Please design the stick of a toy dart. Each robot carries three, so we need 300,000 a year.

Measure from the tail. The dart slides in a bore whose narrowest place is 4.2 mm. When loaded, a 2 mm pusher presses on the tail with up to 5 N. A hook 2.2 mm wide holds the dart against it. The hook occupies 1.6 to 3.9 mm from the tail, and its tip stops 1.1 mm from the dart's axis. The child loads the dart by pushing it in, and that push must lift the hook aside.

A soft suction tip will be formed directly on the front 8 mm and adds 6 mm of length. The complete dart must measure at least 57 mm. It will be trodden on, bent and shot at walls.

Polypropylene bends without snapping, and a suitable soft elastomer bonds to it in the mould. The shaft is a plain 4 mm round, 0.2 mm smaller than the bore's waist, and 51.5 mm long: with the 6 mm tip the dart measures 57.5 mm.

The groove runs from 1.6 to 4.2 mm with a 2 mm neck, which clears the hook's tip by 0.1 mm. Its rear shoulder is square, because that face holds the spring: 5 N on roughly 0.9 by 2.2 mm is under 3 MPa. The front end of the groove slopes out over 0.8 mm.

The tail tapers to 2.6 mm, so it wedges the hook aside during loading and still gives the pusher a flat face. The mould parts along the axis, which releases the groove without a slide.

CAD program (FreeCAD, mm):

```python
"""Dart shaft."""

import FreeCAD as App
import Part
from FreeCAD import Vector

DART_D = 4
DART_GROOVE = (1.6, 4.2, 2)
DART_L = 51.5


def turned(points):
    """A body of revolution about z through corners (radius, z)."""
    corners = [Vector(x, 0, z) for x, z in points]
    profile = Part.Face(Part.makePolygon(corners + corners[:1]))
    return profile.revolve(Vector(0, 0, 0), Vector(0, 0, 1), 360)


r, (start, end, neck) = DART_D / 2, DART_GROOVE
shaft = turned([(0, 0), (r - 0.7, 0), (r, 0.9), (r, start), (neck / 2, start), (neck / 2, end), (r, end + 0.8), (r, DART_L - 0.4), (r - 0.4, DART_L), (0, DART_L)])

result = shaft
Part.show(result)
```
